In a robot's arm a gearbox drives a toothed belt from a pulley on its 10 mm shaft. At peak the belt pulls 450 N sideways, and about 270 N of that must be taken at the shaft's far end by a bearing of 10 × 19 × 5 mm. Measured down the shaft from the underside of the gearbox's mounting plate, a 26 mm neck reaches to 11 mm, the pulley with its hub fills 12 to 43 mm and is 41 mm across, and the shaft ends at 48.5 mm. The arm's floor is at 46 mm, but a pocket in it goes down to 50 mm; this is 42 mm wide, and reaches from 41 mm behind the shaft to 22 mm in front, where the belt pulls. The two runs of another belt pass on either side, 4 to 13 mm down; level with the plate's two holes, named next, their teeth are 18.7 mm from the shaft's middle plane. The plate has two 4.5 mm holes 29 mm from the shaft, away from the belt's pull, 18 mm apart. The endless belt must go in together with its pulley, from the side. Twenty a year.

The pulley and its closed belt enter from the side, so the support has to be a C: a top that sits on the gearbox's neck, a back, and a jaw under the pulley with the bearing. The belt leaves through the open front.

The back does the work. It is 13 mm thick and 32 mm wide, and stands 2.5 mm behind the pulley. The 270 N acts 36 mm below the top, which bends the back by about 0.01 mm and stresses it to some 14 MPa beside the screw holes. Aluminium 6061-T6 is ample.

The lower jaw is 6 mm thick: 5 mm for the bearing and a 1 mm lip under it. It clears the pulley and the pocket's floor by 0.5 mm each. The piece is milled from solid in three set-ups. The neck's bore and the bearing's seat are finished in the first, because any offset between them would bend the shaft. Two M4 threads in the back's top meet the plate's holes.

The part in build123d (millimetres):

```python
"""Roll yoke. It is centred on the gearbox's neck, and its bearing takes three fifths of the belt's pull.

The shaft lies on the z axis, the underside of the gearbox's plate is at z = 53, and the belt pulls toward +x.
"""

from build123d import *

TUB_H = 53
YOKE_X, YOKE_W, YOKE_Z, YOKE_JAW, YOKE_SCREWS = (-36, 17), 32, 3.5, (-23, 9.5, 43), ((-29, -9), (-29, 9))  # the yoke carries the end of the gearbox's shaft
YOKE_BEARING = (10, 19, 5)
YOKE_SHOULDER = 17
YOKE_THREAD = 13
TIGHT = 0.015
COARSE = {3: 0.5, 4: 0.7, 5: 0.8, 6: 1, 8: 1.25, 10: 1.5, 12: 1.75, 20: 1.5, 32: 1.5}
UP, DOWN = (Align.CENTER, Align.CENTER, Align.MIN), (Align.CENTER, Align.CENTER, Align.MAX)
CUT = Mode.SUBTRACT


def above(z):
    return Plane.XY.offset(z)


def spots(face, points):
    flip = -1 if face.z_dir.Z < -0.999 else 1
    return [face.location * Pos(x, flip * y) for x, y in points]


def block(x, y, z, mode=Mode.ADD):
    with Locations((min(x), min(y), min(z))):
        Box(abs(x[1] - x[0]), abs(y[1] - y[0]), abs(z[1] - z[0]), align=Align.MIN, mode=mode)


def barrel(d, z, at=(0, 0), mode=Mode.ADD):
    with Locations((*at, min(z))):
        Cylinder(d / 2, abs(z[1] - z[0]), align=UP, mode=mode)


def drill(face, points, d, depth):
    with Locations(*spots(face, points)):
        Cylinder(d / 2, depth, align=DOWN, mode=CUT)


def tap(face, points, m, depth):
    """A blind thread, drilled three pitches deeper."""
    drill(face, points, m, depth)
    drill(face, points, round(m - COARSE[m], 1), depth + 3 * COARSE[m])


def rounded(length, width, radius, at=(0, 0), on=Plane.XY):
    with BuildSketch(on) as shape:
        with Locations(at):
            RectangleRounded(length, width, radius)
    return shape.sketch


def upward(shape, amount, mode=Mode.ADD):
    extrude(shape, amount, dir=(0, 0, 1), mode=mode)


def yoke_plan(room=0, radius=3):
    return rounded(YOKE_X[1] - YOKE_X[0] + 2 * room, YOKE_W + 2 * room, radius, (sum(YOKE_X) / 2, 0))


GEARBOX_NECK = 26
YOKE_SEAT_Z = YOKE_JAW[1] - YOKE_BEARING[2]

back, low, high = YOKE_JAW
with BuildPart() as yoke:
    upward(Pos(0, 0, YOKE_Z) * yoke_plan(), TUB_H - YOKE_Z)
    block((back, YOKE_X[1]), (-YOKE_W, YOKE_W), (low, high), CUT)
    barrel(GEARBOX_NECK, (high, TUB_H), mode=CUT)
    barrel(YOKE_BEARING[1] - TIGHT, (YOKE_SEAT_Z, low), mode=CUT)
    barrel(YOKE_SHOULDER, (YOKE_Z, low), mode=CUT)
    tap(above(TUB_H), YOKE_SCREWS, 4, YOKE_THREAD)

result = yoke.part
```
